A pink tongue goes under the smile of a toy puppy, 100,000 a year. It is small enough to choke on, so a child's pull of 70 N must not bring it off, in or out of warm, soapy water.

The head is a hollow PVC blow moulding with a 1.2 mm wall, curved both ways below the mouth. A 4 mm hole is drilled there, square to a plane that tips 17 degrees from upright. The crease of the smile runs 10 mm above the hole, and the tongue should seem to come out of it. Before the head is fitted to the body, an assembler can reach the back of the wall through the neck, which is 27.6 mm wide inside.

The head is also the toy's float, so water must not get in round the hole.

Glue alone is not enough for a part that could choke a child, so I use the access from behind. The tongue has a 3.9 mm peg, which passes the 4 mm hole with room for cement and runs several millimetres into the head. There a push-on spring washer locks it. At 70 N the peg carries 70 / 11.9 = 6 MPa; the washer's grip has to be pull tested.

I mould it in PVC, coloured through, so nothing can wear off, and the cement that takes on the head takes on the tongue as well. Its back follows the head's curve, which leaves an even glue film that seals the hole and gives small fingers no edge to lift.

The pad is about 15.5 mm wide and 18 mm long, and ends just under the crease. The edges round off toward the front, and a shallow groove, 0.6 mm deep, runs down the middle. A 0.4 mm chamfer starts the peg in the hole and the washer.

The part in FreeCAD (millimetres):

```python
"""Tongue, lying on its back: the origin is on the axis of the head's hole, z points out of the face and y up to the smile.
The head's own figures count from the top of its neck, and its face looks to -y."""

import math
import FreeCAD as App
import Part
from FreeCAD import Vector

HEAD_LOBES = (
    (0, 6.5, 70, 53, 55, 53, 2.3, 2.5, -3, 5),  # skull
    (0, -1.5, 31.5, 65, 58, 35.5, 2, 2.3, 5, 5),  # cheeks
    (0, -40, 40, 25, 20, 18, 2, 2, 0, 3),  # muzzle
)
HEAD_HEART = (0, 0, 45)
HEAD_STROKES = (
    (-1.3, 1.5, ((0, -62, 32), (5, -61, 28), (11, -60, 25.5), (18, -58, 26), (24, -56, 30), (27.5, -54, 35), (28.5, -53, 38))),  # smile
    (1.7, 5, ((6, -62, 35), (11, -61, 31.5), (16, -59, 32), (20, -57, 35))),  # upper lip
    (-0.6, 1.4, ((27, -54, 38.5), (31, -51, 38))),  # corner of the mouth
    (-1.2, 1.4, ((0, -63, 41), (0, -62, 32))),  # cleft
    (1.2, 2.2, ((0, -54, 60), (6, -53, 59.5), (11, -51, 57.5))),  # wrinkle over the nose
    (-0.5, 1.5, ((0, -55, 56.5), (5, -54, 56), (9, -53, 54.5))),  # fold under it
    (2.4, 9, ((0, -20, 119), (0, -32, 112))),  # tuft
    (-0.8, 1.6, ((0, -17, 120.5), (7, -19, 119), (14, -23, 116))),  # its four partings
    (-1.0, 1.6, ((0, -23, 118), (6, -25, 116.5), (12, -29, 113.5))),
    (-1.0, 1.6, ((0, -29, 115), (5, -30.5, 113.5), (10, -34, 110))),
    (-0.9, 1.6, ((0, -34.5, 111), (4, -35.5, 110), (8, -38, 107))),
)
TONGUE_OUTLINE = ((0, -8.5), (4.7, -7.7), (7.2, -4.5), (7.6, 0), (7.4, 4), (4, 7.3), (0, 9.5))
TONGUE_STEPS = ((-4, 1.06), (-2, 1.04), (0, 1.02), (1.6, 0.98), (2.7, 0.88), (3.2, 0.72))
TONGUE_AT, TONGUE_LEAN = (0, -58.5, 22), -17
PEG_D, PEG_L = 3.9, 7  # the peg's diameter, and its length behind the origin


def polar(radius, angle):
    return radius * math.cos(math.radians(angle)), radius * math.sin(math.radians(angle))


def clay(lobes):
    """Blends lobes into one form, as a level that is positive inside."""
    sized = [(*lobe[:8], *polar(1, lobe[8]), min(lobe[4:6]), lobe[9]) for lobe in lobes]

    def level(x, y, z):
        total = 1e-200
        for out, cy, cz, a, b, c, plan, side, cos, sin, least, blend in sized:
            u = max(abs(x) - out, 0) / a
            v = abs((y - cy) * cos + (z - cz) * sin) / b
            w = abs((z - cz) * cos - (y - cy) * sin) / c
            total += math.exp((1 - ((u ** plan + v ** plan) ** (side / plan) + w ** side) ** (1 / side)) * least / blend)
        return math.log(total)

    return level


def touch(level, start, way):
    """Where a line from inside a form leaves it; and the skin's normal there."""
    (px, py, pz), (wx, wy, wz) = start, (w / math.hypot(*way) for w in way)
    at = lambda r: (px + r * wx, py + r * wy, pz + r * wz)
    near, far = 0, 128
    for _ in range(8):
        mid = (near + far) / 2
        near, far = (mid, far) if level(*at(mid)) > 0 else (near, mid)
    a, b = level(*at(near)), level(*at(far))
    x, y, z = at(near + (far - near) * a / (a - b))
    here = level(x, y, z)
    normal = Vector(here - level(x + 1e-3, y, z), here - level(x, y + 1e-3, z), here - level(x, y, z + 1e-3))
    normal.normalize()
    return Vector(x, y, z), normal


def closed(points):
    curve = Part.BSplineCurve()
    curve.interpolate(Points=points, PeriodicFlag=True, Parameters=[float(i) for i in range(len(points) + 1)])
    return Part.Wire([curve.toShape()])


def on_face(at, lean):
    return App.Placement(Vector(*at), App.Rotation(Vector(1, 0, 0), 90 - lean))


TONGUE_PLANE = on_face(TONGUE_AT, TONGUE_LEAN)


def relief(point):
    """How far the strokes of the face raise the skin at a point."""
    p, rise = (abs(point.x), point.y - HEAD_HEART[1], point.z - HEAD_HEART[2]), 0
    size = math.hypot(*p)
    for height, width, line in HEAD_STROKES:
        marks = [(x, y - HEAD_HEART[1], z - HEAD_HEART[2]) for x, y, z in line]
        marks = [[c * size / math.hypot(*m) for c in m] for m in marks]
        if math.dist(p, marks[0]) < 40:
            away = []
            for a, b in zip(marks, marks[1:]):
                t = min(max(sum((q - u) * (v - u) for q, u, v in zip(p, a, b)) / math.dist(a, b) ** 2, 0), 1)
                away.append(math.dist(p, [u + t * (v - u) for u, v in zip(a, b)]))
            rise += height * math.exp(-(min(away) / width) ** 2)
    return rise


def head_form(rings=96, spokes=128):
    """The head's skin, lofted through rings from the nose to the back."""
    level, sections = clay(HEAD_LOBES), []
    for k in range(rings + 1):
        ahead, wide = polar(1, 2 + 176 * (0.55 * k / rings + 0.45 * (k / rings) ** 6))
        ring = []
        for j in range(spokes):
            down, across = polar(wide, 360 * j / spokes)
            point, normal = touch(level, HEAD_HEART, (across, -ahead, -down))
            ring.append(point + normal * relief(point))
        if k in (0, rings):
            facing, middle = touch(level, HEAD_HEART, (0, -ahead, 0))[1], sum(ring, Vector()) * (1 / spokes)
            ring = [p - facing * facing.dot(p - middle) for p in ring]
        sections.append(closed(ring))
    skin = Part.makeLoft(sections, False, False, False, 8).Faces[0].Surface
    # the seam goes from under the mouth to the top of the head
    knots = skin.NbUKnots
    top = knots // 2 + 1
    skin.setUPeriodic()
    skin.setUOrigin(top)
    skin.removeUKnot(knots + 1 - top, 1, 1e-4)
    return skin.toShape()


def cushion(outline, steps):
    """A rounded pad on a symmetric outline, lofted through (height, scale) steps."""
    ring = [*outline[2:], *((-x, y) for x, y in outline[-2:0:-1]), *outline[:2]]
    sections = [closed([Vector(x * size, y * size, z) for x, y in ring]) for z, size in steps]
    return Part.makeLoft(sections, True, False, False, 8)


tongue = cushion(TONGUE_OUTLINE, TONGUE_STEPS)
tongue = tongue.cut(Part.makeCylinder(2, 30, Vector(0, -15, TONGUE_STEPS[-1][0] + 1.4), Vector(0, 1, 0)))

# the skin of the head parts the cushion, and the outer piece is the tongue
skin = head_form().transformed(TONGUE_PLANE.inverse().toMatrix())
pieces, _ = tongue.generalFuse([skin])
tongue = max(pieces.Solids, key=lambda s: s.CenterOfMass.z)

peg = Part.makeCylinder(PEG_D / 2, PEG_L + 2, Vector(0, 0, -PEG_L))
peg = peg.makeChamfer(0.4, [e for e in peg.Edges if e.CenterOfMass.z < 0.01 - PEG_L])
tongue = tongue.fuse(peg)

result = tongue
Part.show(result)
```
